Cover the area above the right front wheel of a sweeper with a removable outer panel that keeps rain off what is behind. 100 a year.

Its neighbours meet it at open seams. With the origin at the lower front corner, and measuring back and up, the seams' middles run through (0, 0), (0, 438), (198, 438) and (329, 0). Seams are 4 mm wide, except the top one below the roof, which is 6. The outer face is flat and flush with the panels around it.

A steel frame stands 19 mm inside the outer face. Threaded bosses 15 mm high, bonded to the panel's inner face, are screwed to it from behind at (52, 153), (242, 153), (52, 253) and (197, 253). Passers-by will brush against it and see its edges from close up. Sun can warm it 40 K above the frame.

A bare flat sheet would show its cut edge and bow in the sun. A shallow tray solves both: the face turns inward all round in a rim, 9 mm deep overall, so the seams show a rounded edge and the border is stiff.

Vacuum forming suits this at 100 a year. The sheet is 4 mm ABS, which leaves exactly the 15 mm that the bosses need in front of the frame. The rim leans 8° so that the panel leaves its mould, the outer edge is rounded to 6 mm and the corners to about 10. One level saw cut then trims the whole rim, and the panel is painted.

The outline stands 2 mm inside each seam's middle, and 3 mm at the roof. There are no holes in the face, since the bosses are bonded behind it.

The part in build123d (millimetres):

```python
"""Right front quarter, drawn where it sits on the sweeper: x runs back from the nose, y to the right of the middle, z up from the ground.
The brief's origin, the lower front corner of the seams, lies at x = 448, z = 407; the outer face lies at y = 405."""

import math
from build123d import *

WALL = 4
GAP = 4
SIDE_Y = 405
WAIST_Z = 407
LID_Z = 845
LID_GAP = 6
NOSE_SEAM_X = 448
FRONT_SLANT = [(646, LID_Z), (777, WAIST_Z)]
PANEL_RIM, PANEL_DRAFT = 9, 8


def outline(corners):
    """A sketch through corners (u, v), or (u, v, radius) where one is rounded."""
    turning = sum(a[0] * b[1] - a[1] * b[0] for a, b in zip(corners, [*corners[1:], corners[0]]))
    with BuildSketch() as sketch:
        Polygon(*[c[:2] for c in (corners if turning > 0 else corners[::-1])], align=None)
        for u, v, *radius in corners:
            if radius:
                fillet(sketch.vertices().sort_by_distance((u, v, 0))[0], radius[0])
    return sketch.sketch


def grown(shape, amount):
    with BuildSketch() as sketch:
        add(shape)
        offset(amount=amount, kind=Kind.INTERSECTION)
    return sketch.sketch


SIDE_VIEW = Plane.XZ


def tray_form(seams, inset, depth=PANEL_RIM):
    """A flat left panel between its seams, with a drafted rim turned inward."""
    slope = math.tan(math.radians(PANEL_DRAFT))
    foot = grown(outline([(x, min(z, LID_Z - (LID_GAP - GAP) / 2), 12) for x, z in seams]), -GAP / 2 - inset + (depth - PANEL_RIM) * slope)
    with BuildPart() as body:
        extrude(SIDE_VIEW.offset(SIDE_Y - depth) * foot, amount=depth - inset, taper=PANEL_DRAFT)
        fillet(body.edges().group_by(Axis.Y)[0], WALL + 2 - inset)
    return body.part


QUARTER_SEAMS = [(NOSE_SEAM_X, LID_Z), (NOSE_SEAM_X, WAIST_Z), *FRONT_SLANT[::-1]]


def tray(seams):
    with BuildPart() as panel:
        add(tray_form(seams, 0))
        add(tray_form(seams, WALL, PANEL_RIM + 1), mode=Mode.SUBTRACT)
    return panel.part


piece = tray(QUARTER_SEAMS)
plane = Plane.XZ

with BuildPart() as part:
    mirror(piece, about=plane)

result = part.part
```
